Our sample changer's controller board has to come out through the floor of the base, and this part carries it and closes the opening. Take the centre of the opening as datum. The opening is 148 × 104 mm. Around it the floor has M3 threads at x ±81, y ±59, reached from below. The board is 140 × 96 mm, with six 3.2 mm holes at x −65, 0 and 65, y ±43; its underside must sit 10 mm above the floor's underside. Twelve plugs are pushed onto the board by hand while it is on this part. The bench is 8 mm below the floor's underside, and screw heads must fit in that space too. Indoor air, with occasional drips on the bench. We need 100 a year.

The part is a lid and a board carrier in one, so a flat plate is enough. I make it from 2 mm 5052 aluminium, laser cut, with no bends.

At 176 × 132 mm it overlaps the opening by 14 mm on every side. The four 3.4 mm screw holes run along the middle of that overlap, 7 mm from either edge. The corners have a 5 mm radius.

Six 4.2 mm holes under the board's own holes take self-clinching M3 standoffs. They are drilled after cutting, because a clinched part needs a round, clean hole. Standoffs 12 mm long, measured from the plate's underside, put the board 10 mm above the floor's underside. Six of them, with two in the middle of the long sides, support the board while plugs are pushed on.

Under the floor the plate takes 2 of the 8 mm, which leaves 6 mm for screw heads and air.

CAD program (FreeCAD, mm):

```python
"""Board tray."""

import FreeCAD as App
import Part
from FreeCAD import Vector

BRACKET_T = 2
TRAY = (176, 132)
TRAY_HOLES = (162, 118)
BOARD_HOLES = [(x, y) for x in (-65, 0, 65) for y in (-43, 43)]
CLEAR = {3: 3.4}
CLINCH_HOLE = {3: 4.2}


def drill(part, places, d, depth):
    """Holes that run down into the part from each place."""
    down = Vector(0, 0, -1)
    return part.cut([Part.makeCylinder(d / 2, depth, place, down) for place in places])


def lid(size, holes, thickness):
    length, width = size
    plate = Part.makeBox(length, width, thickness, Vector(-length / 2, -width / 2, 0))
    corners = [e for e in plate.Edges if abs(e.CenterOfMass.z - thickness / 2) < 1e-6]
    plate = plate.makeFillet(5, corners)
    places = [
        Vector(x, y, thickness)
        for x in (-holes[0] / 2, holes[0] / 2)
        for y in (-holes[1] / 2, holes[1] / 2)
    ]
    return drill(plate, places, CLEAR[3], thickness)


tray = lid(TRAY, TRAY_HOLES, BRACKET_T)
tray = drill(tray, [Vector(x, y, BRACKET_T) for x, y in BOARD_HOLES], CLINCH_HOLE[3], BRACKET_T)

result = tray
Part.show(result)
```
